The front of a floor-cleaning robot rests on one swivelling caster. Its roller is wanted.

- It turns on a fixed, zinc-plated steel pin of 3 mm, 10 mm above the floor.
- The fork's cheeks are 14.8 mm apart at the pin and 14.6 mm apart 10 mm above it.
- The fork's nearest part above the roller is 11.6 mm from the pin's axis.
- The caster swivels about an upright axis 6 mm from the pin, often on the spot.
- Load: up to 36 N, the robot's whole weight, when its nose lands off a threshold. Much less in normal running.
- Speed: 0.33 m/s.
- Hair, grit and damp on hard floors that must not be marked. Nobody will oil it.
- 300,000 pieces a year.

Unoiled running on a steel pin suggests acetal, which needs no bush. At 36 N the bore carries 36 / (3 × 14) = 0.9 MPa, and its surface moves at about 0.05 m/s, which is mild.

The pin's height fixes the diameter at 20 mm. The roller is 14 mm wide, which leaves 0.3 mm to each cheek at the narrowest place, and has a 3.16 mm bore for free running.

The tread is crowned: 20 mm across in the middle and 16.8 at the ends. When the caster swivels on the spot, a flat tread would scrub over its whole width; this one touches near its middle.

A solid roller would be over 8 mm thick from bore to tread, and would sink as it cooled in the mould. So both sides are cored, leaving a rim, a hub about 1.7 mm thick and a 2 mm web between them. The mould parts at the crown, so both halves draw freely.

CAD program (CadQuery, mm):

```python
"""Caster roller, drawn with the pin's axis upright on z and the middle of its width on z = 0."""

import cadquery as cq

CASTER_D = 20
ROLLER_W = 14

r, w = CASTER_D / 2, ROLLER_W / 2

result = (
    cq.Workplane("XZ")
    .moveTo(r - 1.6, -w)
    .threePointArc((r, 0), (r - 1.6, w))
    .lineTo(r - 3, w)
    .lineTo(r - 3.2, 1)
    .lineTo(3.4, 1)
    .lineTo(3.2, w)
    .lineTo(1.58, w)
    .lineTo(1.58, -w)
    .lineTo(3.2, -w)
    .lineTo(3.4, -1)
    .lineTo(r - 3.2, -1)
    .lineTo(r - 3, -w)
    .close()
    .revolve(360, (0, 0, 0), (0, 1, 0))
)
```
